- Four hold a sheet guard in front of a steel wall, so that hands stay out of a moving mast: 1,600 a year.
- Datum: the wall's front face. The guard's back is 110 mm ahead of it.
- Wall: 7.94 mm thick, with a 6.6 mm hole at each place, reached from behind. Guard: 1.52 mm thick, with a 6.6 mm hole, reached from the front.
- Load: a quarter of a 4.4 kg guard, and a hand's push of 200 N toward the wall.
- The tightest place has a grommet's edge 13.9 mm from the pillar's axis.
- Dry indoor air; the guard comes off for service.

Both neighbours have plain holes, so the thread has to be in the pillar. Round bar sawn to 110 mm and tapped M6 at each end does that with one saw cut and two tapping operations.

The diameter is 15.875 mm. It leaves 4.9 mm of wall around the thread and a shoulder wider than the 6.6 mm holes, and it passes the grommet's edge with almost 6 mm to spare. A 200 N push over its section is about 1 MPa, so mild steel will do.

The threads are 15 mm deep. The two ends are alike, so a pillar can't be fitted the wrong way round. It is zinc-plated, because a small loose part is easier to plate than to paint around its threads.

The part in FreeCAD (millimetres):

```python
"""Guard pillar."""

import FreeCAD as App
import Part
from FreeCAD import Vector

Z = Vector(0, 0, 1)
PITCH = {3: 0.5, 4: 0.7, 5: 0.8, 6: 1, 8: 1.25, 10: 1.5, 12: 1.75, 16: 2}
GUARD_X = 275
PILLAR_D = 15.875
BEAM_X = (165, 292)
BULKHEAD_X = BEAM_X[0]
GUARD_SCREW_D = 6


def disc(d, zs, point=Vector(0, 0, 0), way=Z):
    """A cylinder on the axis through point along way."""
    return Part.makeCylinder(d / 2, zs[1] - zs[0], point + way * zs[0], way)


def tap_blind(shape, d, deep, places):
    """Tapped holes from each place inward, drilled three pitches deeper."""
    for point, way in places:
        shape = shape.cut(disc(d, (-deep, 1), point, way))
        shape = shape.cut(disc(round(d - PITCH[d], 1), (-deep - 3 * PITCH[d], 0), point, way))
    return shape


long = GUARD_X - BULKHEAD_X
pillar = disc(PILLAR_D, (0, long))
pillar = tap_blind(pillar, GUARD_SCREW_D, 15, [(Vector(0, 0, 0), -Z), (Vector(0, 0, long), Z)])

result = pillar
Part.show(result)
```
